This upright frame joins the two hulls of a survey catamaran, 250 mm ahead of its middle. Heights are from the deck, widths from the boat's midline.

- Feet: upright faces 140 long and 36 mm high, centred at ±352.5, against the front.
- Lifting hooks: 16 mm holes at ±280, 202 high; 900 N upward on any one.
- Tie rods to the rear frame: M8 at ±280, 173 high.
- Doubler plates round the lifting holes: 3 mm rivets at ±189 (169 and 186 high), and at ±215, ±280 and ±335 (138 high).
- Antenna arm: four M6 at ±45, 170 and 198 high; 150 N down, 410 mm ahead.
- An antenna lead with a 15 mm plug passes through the middle, about 135 high.
- Width over the hulls: 889 mm.
- Spray, salt, sun.
- 20 a year.

All interfaces lie in one upright plane, so one flat plate can meet them. I laser-cut it from 5 mm 5052-H32, which welds to the feet and stands salt, and powder coat it.

The plate is 866 mm wide. Triangular windows leave members where the load runs. A 33 mm post stands under each lifting hole, where 900 N gives 900 / (29.9 × 5) = 6 MPa beside the rivet hole, and a 31 mm diagonal leads outward to the foot. Above the hole 8 mm of metal remains: 900 / (2 × 8 × 5) = 11 MPa before the doubler helps.

The three lower rivets on each side fall near the middle of a post or diagonal. At the feet the lower chord is 36 mm high, ending 6 mm above their upright faces, which leaves room for a weld.

The middle window passes the antenna plug. It narrows upward, so the arm's four screws sit in solid plate. The arm's 62 N m twists the plate, and that stiffness is still to be tested.

CAD program (build123d, mm):

```python
"""Front truss, drawn lying flat: x across from the boat's midline, y up from the deck, z forward from the plate's rear face."""

import functools
import math
from build123d import *

def tan(angle): return math.tan(math.radians(angle))


def across(x, *ys): return [(side * x, y) for y in ys for side in (-1, 1)]


def mirrored(half): return half + [(-x, *rest) for x, *rest in half[::-1]]


CLEAR = {3: 3.4, 4: 4.5, 5: 5.5, 6: 6.6, 8: 9}  # clearance holes by thread
THICK = 5
TRUSS_TOP, TRUSS_SLOPE, CHORD_H = 201, 37, 42
HUMP = [(78, TRUSS_TOP, 6), (61, 216, 6)]
TRUSS_EDGE = [(433, 6, 2), (433, 38, 6), (433 - 180 * tan(TRUSS_SLOPE), 218, 8), (256, 218, 8), (235, TRUSS_TOP, 8), *HUMP]
TRUSS_WINDOWS = [[(296, CHORD_H, 4), (296 + 126 * tan(TRUSS_SLOPE), CHORD_H, 4), (296, CHORD_H + 126, 4)],
                 [(263 - 128 * tan(TRUSS_SLOPE), CHORD_H, 4), (263, CHORD_H, 4), (263, CHORD_H + 128, 4)],
                 [(108, 28, 5), (108 + 131 * tan(TRUSS_SLOPE), 159, 3), (108, 159, 4)]]
CENTRE_WINDOW = [(60, CHORD_H, 3), (60, 130, 4), (20, 164, 4)]
EYE_X = 280
EYE_H = 202
EYE_D = 16
ROD_H = 173
RIVET_D, RIVETS = 3, [(189, 186), (189, 169), (215, 138), (EYE_X, 138), (335, 138)]
ARM_BOLTS = across(45, 170, 198)


def rounded(points):
    """A face through points (x, y) or (x, y, corner radius)."""
    with BuildSketch() as sketch:
        Polygon(*[p[:2] for p in points], align=None)
        for x, y, *r in points:
            if r and r[0] > 0:
                fillet(sketch.vertices().sort_by_distance((x, y, 0))[0], r[0])
    face = sketch.sketch_local.face()
    return face if face.normal_at().Z > 0 else -face


def drilled(places, d, depth=40):
    """Bores along z through each place."""
    return [(p if isinstance(p, Location) else Pos(*p)) * Solid.make_cylinder(d / 2, depth, Plane.XY.offset(-depth / 2)) for p in places]


@functools.cache
def truss_web():
    with BuildSketch() as web:
        add(rounded(mirrored(TRUSS_EDGE)))
        for window in [mirrored(CENTRE_WINDOW)] + [[(side * x, h, r) for x, h, r in w] for w in TRUSS_WINDOWS for side in (-1, 1)]:
            add(rounded(window), mode=Mode.SUBTRACT)
        for d, places in ((EYE_D, across(EYE_X, EYE_H)), (CLEAR[8], across(EYE_X, ROD_H)), (CLEAR[6], ARM_BOLTS)):
            with Locations(*places):
                Circle(d / 2, mode=Mode.SUBTRACT)
    return web.sketch


RIVET_PLACES = [(side * x, h) for side in (-1, 1) for x, h in RIVETS]

with BuildPart() as truss:
    extrude(truss_web(), THICK)
    add(drilled(RIVET_PLACES, RIVET_D + 0.1), mode=Mode.SUBTRACT)

result = truss.part
```
